Two 62 mm bearings with a spacer, 32 mm long together, support the tool end of a milling spindle, and this part holds them in an aluminium housing. From the housing's seat face, the bearing set runs from 7 mm forward to 25 mm back. The housing offers a 74 mm bore, a 96 mm recess and six M5 threads on 85 mm; behind, the potted winding starts at 31.5 mm. Against the front face, 9 mm forward, stand a cap with six M4 screws on 81 mm, midway between the M5, and a seal cover with a 62 mm spigot, six M3 screws on 69 mm in line with the M5, and a 2 mm clocking pin midway between two of them. The bearings pass on 402 N sideways or 400 N rearward and run 30 K warmer than at assembly; 200 a year.

The bearing seat must keep its fit when warm. Aluminium would open a 62 mm seat by about 0.02 mm over 30 K, while steel grows with the bearing rings. I therefore turn the carrier from 42CrMo4 and grind the seat and the spigot, with reliefs 1.6 mm wide in the corners for the wheel.

The spigot is 73.97 mm, 0.03 mm under its bore, and leaves a 6 mm wall round the bearings. A shoulder with a 56 mm bore, 4 mm thick, catches the rear outer ring and takes the thrust.

The 95 mm flange is 9 mm thick. It has clearance holes for the M5 screws, M4 threads right through for the cap, and M3 threads 5 mm deep for the seal cover. A drilled hole takes the pin.

CAD program (OpenSCAD, mm):

```openscad
// Front carrier. z runs rearward, and the housing's seat face lies at z = 33.

$fn = 96;
eps = 0.01;

m3_d = 3;
m3_pitch = 0.5;
m3_core = 2.5;
m4_d = 4;
m5_clearance = 5.5;
drill_point = 140;
lead_in = 0.5;
seat_play = 0.03;  // ground pilots in fine-bored seats, H6/g5
pin_d = 2;
pin_depth = 3.5;
clocking_angle = 90;
recess_floor = 33;
carrier_seat_d = 74;
front_bearing_d = 62;  // 71908, a pair back to back
front_bearing_w = 12;
first_bearing_z = 26;
spacer_w = 8;
spacer_z = first_bearing_z + front_bearing_w;
second_bearing_z = spacer_z + spacer_w;
collar_z = second_bearing_z + front_bearing_w;
outer_abutment_d = 56;
undercut_w = 1.6;  // grinding reliefs
undercut_depth = 0.3;
retainer_circle_d = 69;
retainer_thread_depth = 5;
cap_circle_d = 81;
cap_screw_start = 30;
bolt_count = 6;
carrier_front = 24;
carrier_rear = 62;
carrier_flange_d = 95;
carrier_circle_d = 85;

function point_length(d, angle = drill_point) = d / 2 / tan(angle / 2);

module bolt_circle(d, count = bolt_count, start = 0) {
    for (k = [0 : count - 1])
        rotate(start + 360 * k / count)
            translate([d / 2, 0, 0])
                children();
}

// The room of a blind drilled hole, from z = 0 down.
module drilled(d, depth) {
    rotate_extrude()
        polygon([
            [0, eps],
            [0, -depth - point_length(d)],
            [d / 2, -depth],
            [d / 2, eps]
        ]);
}

// The room of a blind tapped hole, from z = 0 down.
module tapped(d, pitch, core, depth) {
    deep = depth + 2 * pitch;
    rotate_extrude()
        polygon([
            [0, eps],
            [0, -deep - point_length(core)],
            [core / 2, -deep],
            [core / 2, -depth],
            [d / 2, -depth],
            [d / 2, eps]
        ]);
}

module through_hole(d) {
    translate([0, 0, carrier_front - 1])
        cylinder(d = d, h = carrier_rear - carrier_front + 2);
}

module front_carrier_profile() {
    bore_r = front_bearing_d / 2;
    flange_r = carrier_flange_d / 2;
    pilot_r = (carrier_seat_d - seat_play) / 2;
    pilot_relief_r = carrier_seat_d / 2 - undercut_depth;
    abutment_r = outer_abutment_d / 2;
    bore_relief_r = bore_r + undercut_depth;

    polygon([
        // flange
        [bore_r, carrier_front + lead_in],
        [bore_r + lead_in, carrier_front],
        [flange_r - lead_in, carrier_front],
        [flange_r, carrier_front + lead_in],
        [flange_r, recess_floor - lead_in],
        [flange_r - lead_in, recess_floor],
        // pilot and its relief
        [pilot_relief_r, recess_floor],
        [pilot_relief_r, recess_floor + undercut_w],
        [pilot_r, recess_floor + undercut_w],
        [pilot_r, carrier_rear - lead_in],
        [pilot_r - lead_in, carrier_rear],
        // collar
        [abutment_r + lead_in, carrier_rear],
        [abutment_r, carrier_rear - lead_in],
        [abutment_r, collar_z],
        // bearing seat's relief
        [bore_relief_r, collar_z],
        [bore_relief_r, collar_z - undercut_w],
        [bore_r, collar_z - undercut_w]
    ]);
}

difference() {
    rotate_extrude($fn = 360)
        front_carrier_profile();

    bolt_circle(carrier_circle_d)
        through_hole(m5_clearance);
    bolt_circle(cap_circle_d, start = cap_screw_start)
        through_hole(m4_d);

    translate([0, 0, carrier_front]) {
        bolt_circle(retainer_circle_d)
            rotate([180, 0, 0])
                tapped(m3_d, m3_pitch, m3_core, retainer_thread_depth);
        rotate(clocking_angle)
            translate([retainer_circle_d / 2, 0, 0])
                rotate([180, 0, 0])
                    drilled(pin_d, pin_depth);
    }
}
```
